Please design the outer side wall of the right leg of a floor-standing boring machine; the leg is also the electrical cabinet. We need 300 a year.

Measure y from the leg's front top corner to the rear and z from the floor. The wall runs from z 5 to 730 and back to y 680. Its front edge meets a curved front sheet: an arc through y 0 at both ends and y -95 at mid-height. Back, floor and roof sheets join its inside, and so do the door's two hinge lugs and the angles and foam strip that seal the door against dust.

A flush door fills most of it: y 90 to 596, z 82 to 650. The door turns on an upright axis at y 584, 10 mm inside its outer face. Its upright edges are rounded to 3 mm, and it opens outward to 105°, where a stay stops it.

The leg carries up to 2.5 kN, shared with the wall opposite. Wood dust settles on everything, and the door's edge gap will be in plain view.

The load hardly matters. Level with the door's ends, strips of about 125 and 82 mm remain beside the opening. Half the leg's load on 207 × 2.5 mm is 1,250 / 518 = 2.4 MPa. I choose 2.5 mm S235 so that the frame round the door stays flat when the neighbours are welded to it.

Arc and opening are laser cut in one go, which keeps the door's gap even and needs no tool. The opening is 510 × 572 mm, 2 mm larger than the door on every side, with 2 mm corners.

I check that gap at the hinge. The door's rounded edge reaches 14.4 mm from the pivot, but within the plate's thickness it comes only 12.3 mm behind the axis. The opening's edge is at 14 mm, so 1.7 mm remains as the rounded edge swings past. The gap is least with the door fully open, at 105°: level with the plate's outer face, the door's face is then 10 × tan 52.5° = 13.0 mm behind the axis, and 1.0 mm remains. At about 109° the two would touch, so the stay must stop the door before that. The plate is powder coated after welding.

The model, in CadQuery:

```python
"""Right side plate."""

import cadquery as cq

BASE_D = 680
BASE_H = 730
LEG_BOW = 95
LEG_T = 2.5
FOOT_T = 5
DOOR_Y, DOOR_W, DOOR_Z, DOOR_H = 90, 506, 82, 568
DOOR_GAP = 2


def leg_side():
    """The plate's bowed outline, without the door opening."""
    return (
        cq.Workplane("YZ")
        .moveTo(0, FOOT_T)
        .lineTo(BASE_D, FOOT_T)
        .lineTo(BASE_D, BASE_H)
        .lineTo(0, BASE_H)
        .threePointArc((-LEG_BOW, (BASE_H + FOOT_T) / 2), (0, FOOT_T))
        .close()
    )


door = (
    cq.Workplane("YZ")
    .center(DOOR_Y + DOOR_W / 2, DOOR_Z + DOOR_H / 2)
    .rect(DOOR_W + 2 * DOOR_GAP, DOOR_H + 2 * DOOR_GAP)
    .extrude(LEG_T)
    .edges("|X")
    .fillet(DOOR_GAP)
)

result = leg_side().extrude(LEG_T).cut(door)
```
